A toothed belt runs in an open room in the side of a robot's wrist, and the room needs a lid that comes off for belt service.

Datum: the outer face of the fitted gasket, y = 0, outward positive; the driven pulley's axis is the origin of x and z.

- Rim of the room: an outline round circles R104.6 at (0, 0) and R53.6 at (±35, -292). The gasket is 14 mm wide along it.
- Twelve M5 threads in the rim: four on Ø196 at 10°, 60°, 120° and 170°; the others at (±93, -90), (±86, -220), (±80, -308) and (±30, -339).
- Inside, two turning pulleys at (0, 0) and (0, -234): end washers Ø84 up to y = 4.8, screw heads Ø10 up to y = 10.8.
- Oil mist, scale dust and knocks from sheet edges; IP54.
- It rides at the end of a long arm, so it should be light.
- 300 a year.

A flat plate would foul the screw heads, which stand 10.8 mm above the joint, so the lid has to be a shallow tray. I cast it in A356 over a sand core: light, and stiff enough to take a knock.

The ceiling is at y = 14.8, which leaves 4 mm over the turning heads. With a 5 mm wall the top comes to 19.8.

A flange 7 mm thick follows the rim's outline. The tray's wall starts 13 mm inside the edge, so the M5 heads sit on the flange clear of the wall. Twelve plain Ø5.5 holes match the threads. The screws stand from 59 mm apart at the narrow end to 130 mm on the long sides, so they don't press the gasket quite evenly: the pressure is least midway between the wide-set ones, where the tray's wall stiffens the flange.

The sides of the tray lean 6° so that the pattern draws easily, and its top edge is rounded at R8. Only the joint face is milled, since the gasket needs it flat.

CAD program (CadQuery, mm):

```python
"""Cheek cover: the lid of the belt room. Here y counts from the wrist's centre, so the brief's y = 0 is y = 209.2; x and z are the brief's."""

import math
import cadquery as cq

STOCK = 3  # the milling cut is 1 higher than this; the casting has 2 to come off its joint face
DRAFT = 1.2
CLEARANCE = 5.5  # M5
GASKET = (1.5, 1.2)


def polar(r, angle):
    return r * math.cos(math.radians(angle)), r * math.sin(math.radians(angle))


def inset(circles, by):
    return tuple((u, v, r - by) for u, v, r in circles)


CHEEK = ((0, 0, 109), (-35, -292, 58), (35, -292, 58))
CHEEK_RIM = 208
RIM_PLAN = inset(CHEEK, CHEEK_RIM * math.tan(math.radians(DRAFT)))
COVER_FACE, COVER_FLANGE, COVER_TOP, COVER_WALL = CHEEK_RIM + GASKET[1], 7, 229, 5
COVER_POINTS = [polar(98, a) for a in (10, 60, 120, 170)] + [(side * x, z) for x, z in ((93, -90), (86, -220), (80, -308), (30, -339)) for side in (1, -1)]


def side(y):
    """The workplane for side views, drawn as (z, x); it faces +y."""
    return cq.Workplane("ZX", origin=(0, y, 0))


def outline(circles, y):
    """The outline round the large circle and the two small ones, which lie symmetrically below it."""
    (_, _, top_r), _, (x, z, r) = circles
    # the outward normal's angle along the right-hand straight
    normal = math.degrees(math.acos((top_r - r) / math.hypot(x, z)) - math.atan2(-z, x))
    top_x, top_z = polar(top_r, normal)
    end_x, end_z = polar(r, normal)
    mid_x, mid_z = polar(r, (normal - 90) / 2)
    return (
        side(y)
        .moveTo(top_z, -top_x)
        .threePointArc((top_r, 0), (top_z, top_x))
        .lineTo(z + end_z, x + end_x)
        .threePointArc((z + mid_z, x + mid_x), (z - r, x))
        .lineTo(z - r, -x)
        .threePointArc((z + mid_z, -x - mid_x), (z + end_z, -x - end_x))
        .close()
    )


def cover_body():
    """The cover over the tilt belt."""
    low, flange = COVER_FACE - 2, COVER_FACE + COVER_FLANGE
    dome = outline(inset(RIM_PLAN, 13), low).extrude(COVER_TOP - low, taper=6).faces(">Y").edges().fillet(8)
    return dome.union(outline(RIM_PLAN, low).extrude(flange - low, taper=3))


def cover_room():
    low = COVER_FACE - 3
    room = outline(inset(RIM_PLAN, 13 + COVER_WALL), low).extrude(COVER_TOP - COVER_WALL - low, taper=6)
    return room.faces(">Y").edges().fillet(4)


joint_face = outline(inset(RIM_PLAN, -2), COVER_FACE - STOCK - 1).extrude(STOCK + 1)

result = (
    cover_body()
    .cut(cover_room())
    .cut(joint_face)
    .copyWorkplane(side(COVER_FACE + COVER_FLANGE))
    .pushPoints([(z, x) for x, z in COVER_POINTS])
    .hole(CLEARANCE)
)
```
